Wanted: the upright wall between the left and right light sensors of a desktop solar tracker. Origin where the carrier's front face meets the middle plane of a flat wall; x toward the light, y up; mm.
- Flat wall: 2 thick, with a slot 2.3 wide from its front edge, x = 20, back to x = 2. Behind that it is solid to x = −25.5.
- Carrier: 2 thick; its front face, x = 0, lies below the flat wall, and its flange runs back against that wall's underside.
- Two M3 × 12 screws come through these neighbours on the wall's own plane. One runs forward at y = −9 and ends at x = 10; the other runs up at x = −7 and ends at y = 9. Both must pull the wall tight.
- Sensors: 5.1 across, 5 to either side, at y = ±5.1, looking forward from x = 5. Their tracks reach 1.1 either side of centre.
- A lamp 10° to one side must already cast shadow on a track.
- Keep it light. Dry rooms; 1,000 yearly.

Two screws at right angles have to pull on the edges of a thin sheet, which is too thin to tap. I cut a T-slot for each: a 3.4 mm channel for the screw, crossed by a 2.7 × 5.7 mm pocket for a plain M3 nut. The pocket is wider than the nut's 5.5 mm flats but narrower than its corners, so the nut can't turn.

The wall is 2 mm aluminium, laser cut flat. Its faces are 1 mm from the middle, so the sensors' tracks begin 2.9 mm away. The front edge at x = 25 is 20 mm ahead of them, and shadow arrives at atan(2.9/20), about 8°. It spans y = −14.5 to 17, well past the sensors' edges at ±7.7.

The rear half stands on the flat wall, and the rear edge of the lower part butts against the carrier. A small notch between them straddles the flat wall's solid part with 0.3 mm of play. The exposed corners are cut back by 3 mm.

The part in FreeCAD (millimetres):

```python
"""Upright shade."""

import FreeCAD as App
import Part
from FreeCAD import Vector

SHEET = 2
M3_LOOSE = 3.4
PLAY = 0.3  # in slots and bores of the plates
NUT_H = 2.4
DECK_Y = 51
NECK_SCREW_Y, SCREW_ROW = 42, 7  # the screw that runs up through the carrier's flange lies 7 behind its front face
CLIP = 3
UPRIGHT_FRONT, UPRIGHT_REAR, UPRIGHT_TOP, UPRIGHT_LOW = 25, 12, 17, -14.5
LAP_AT = 2
NUT_SLOT = (NUT_H + PLAY, 5.7)  # between the flats and the corners of the nut, so that it cannot turn
SHADE_SCREW_L, NUT_SEAT = 12, 9  # from under the screw's head

over = SHEET / 2  # its rear half stands on the flat shade
outline = [
    (0, UPRIGHT_LOW), (UPRIGHT_FRONT, UPRIGHT_LOW), (UPRIGHT_FRONT, UPRIGHT_TOP), (-UPRIGHT_REAR, UPRIGHT_TOP), (-UPRIGHT_REAR, over),
    (LAP_AT + PLAY, over), (LAP_AT + PLAY, -over - PLAY), (0, -over - PLAY),
]
wire = Part.makePolygon([Vector(x, y, -SHEET / 2) for x, y in outline + outline[:1]])
shade = Part.Face(wire).extrude(Vector(0, 0, SHEET))
corners = [
    e for e in shade.Edges
    if e.BoundBox.ZLength > SHEET / 2
    and (e.BoundBox.XMin > UPRIGHT_FRONT - 0.01 or e.BoundBox.YMin > UPRIGHT_TOP - 0.01)
]
shade = shade.makeChamfer(CLIP, corners)

# T-slots for two screws and their nuts
t_slot = Part.makeBox(SHADE_SCREW_L + 1, M3_LOOSE, SHEET, Vector(0, -M3_LOOSE / 2, -SHEET / 2)).fuse(
    Part.makeBox(*NUT_SLOT, SHEET, Vector(NUT_SEAT, -NUT_SLOT[1] / 2, -SHEET / 2))
)
shade = shade.cut(t_slot.translated(Vector(-SHEET, NECK_SCREW_Y - DECK_Y, 0)))
shade = shade.cut(
    t_slot.rotated(Vector(0, 0, 0), Vector(0, 0, 1), 90).translated(Vector(-SCREW_ROW, -over - SHEET, 0))
)

result = shade.removeSplitter()
Part.show(result)
```
